- Soft strip on the front of a 1.74 kg robot vacuum. It touches skirting and chair legs first, at up to 0.26 m/s, and must not mark them.
- Seat: a shallow recess in the bumper's outer wall, 34.2 to 45.8 mm above the robot's underside, reaching just past 82.5° on each side of dead ahead.
- The wall is a cone: radius 147.5 at height 17.5, and 145.1 at height 58.5.
- The recess is about 0.5 mm deep at its lower edge and runs out to nothing at the top.
- The bumper is moulded in ABS, and the strip is glued into the recess.
- Robot's width limit: 330 mm.
- Indoor use, floor cleaners, daylight; 100,000 pieces a year.

A hit brings 0.5 × 1.74 × 0.26² = 0.06 J, so a thin strip is enough, provided that it stands out past the 147.5 mm radius of the bumper's lower edge. I make it 1.8 mm proud of the wall over its whole height of 11 mm. The largest radius is then 148.3 mm, well inside the width limit.

EPDM stands daylight and cleaners, and is pressed to shape. It must be a non-marking compound with a mineral filler: common black EPDM is filled with carbon black, and leaves streaks on pale paint. The back follows the recess: 0.5 mm sunk at the bottom, flush at the top. With no ledge at its top, the recess lets the bumper's mould draw upward without a slide, and its lower edge locates the strip. The ends are rounded, so they offer no square corner to peel. There is 0.3 mm of room all round. That takes up the rubber's tolerance in height, but not in length: half a percent of 420 mm is 2 mm. So the mould must make the strip 2 mm short, and it is stretched to the ends of the recess as it is glued in.

CAD program (build123d, mm):

```python
"""Band."""

from functools import cache
from build123d import *

RADIUS = 147.5
SEAM_Z = 17.5
DECK_Z = 58.5
TOP_R = 145.1
BAND_Z, BAND_H, BAND_T, BAND_SINK, BAND_AZIMUTH = 34.5, 11, 1.8, 0.5, 82.5
ADD = Mode.ADD
KEEP = Mode.INTERSECT
FAR = 170


def wall_r(z):
    """Outer radius of the leaning side wall."""
    return RADIUS + (TOP_R - RADIUS) * (z - SEAM_Z) / (DECK_Z - SEAM_Z)


def outline(*corners, r=0):
    """A closed sketch through corners (x, y) or (x, y, fillet radius)."""
    with BuildSketch() as sketch:
        Polygon(*[corner[:2] for corner in corners], align=None)
        for corner in corners:
            if radius := corner[2] if len(corner) > 2 else r:
                fillet(sketch.vertices().sort_by_distance(corner[:2])[0], radius)
    return sketch.sketch


def across(sketch, x0, x1, mode=ADD):
    """Extrudes a side profile (y, z) along x."""
    add(extrude(Plane.YZ.offset(x0) * sketch, x1 - x0, dir=(1, 0, 0), mode=Mode.PRIVATE), mode=mode)


def turned(*profile, mode=ADD):
    """Revolves a profile (radius, z) about z."""
    add(revolve(Plane.XZ * outline(*profile), Axis.Z, mode=Mode.PRIVATE), mode=mode)


def both_sides():
    """Keeps the left half and mirrors it."""
    split(bisect_by=Plane.YZ)
    mirror(about=Plane.YZ)


def band_solid(outer, grow):
    """The band's arc, from its seat to some distance off the side wall, with round ends. The seat runs out at its top, so that it draws."""
    z0, z1 = BAND_Z - grow, BAND_Z + BAND_H + grow
    seat0, seat1 = (wall_r(z) - BAND_SINK * (BAND_Z + BAND_H - z) / BAND_H for z in (z0, z1))
    with BuildPart() as part:
        turned((seat0, z0), (wall_r(z0) + outer, z0), (wall_r(z1) + outer, z1), (seat1, z1))
        with Locations(Rot(Z=BAND_AZIMUTH - 90)):
            across(outline((-FAR, z0 - 1), (-4.6, z0 - 1), (grow, z0 + 1.5, 2.5), (grow, z1 - 1.5, 2.5), (-4.6, z1 + 1), (-FAR, z1 + 1)), -FAR, FAR, KEEP)
        both_sides()
    return part.part


@cache
def make_band():
    return band_solid(BAND_T, 0)


result = make_band()
```
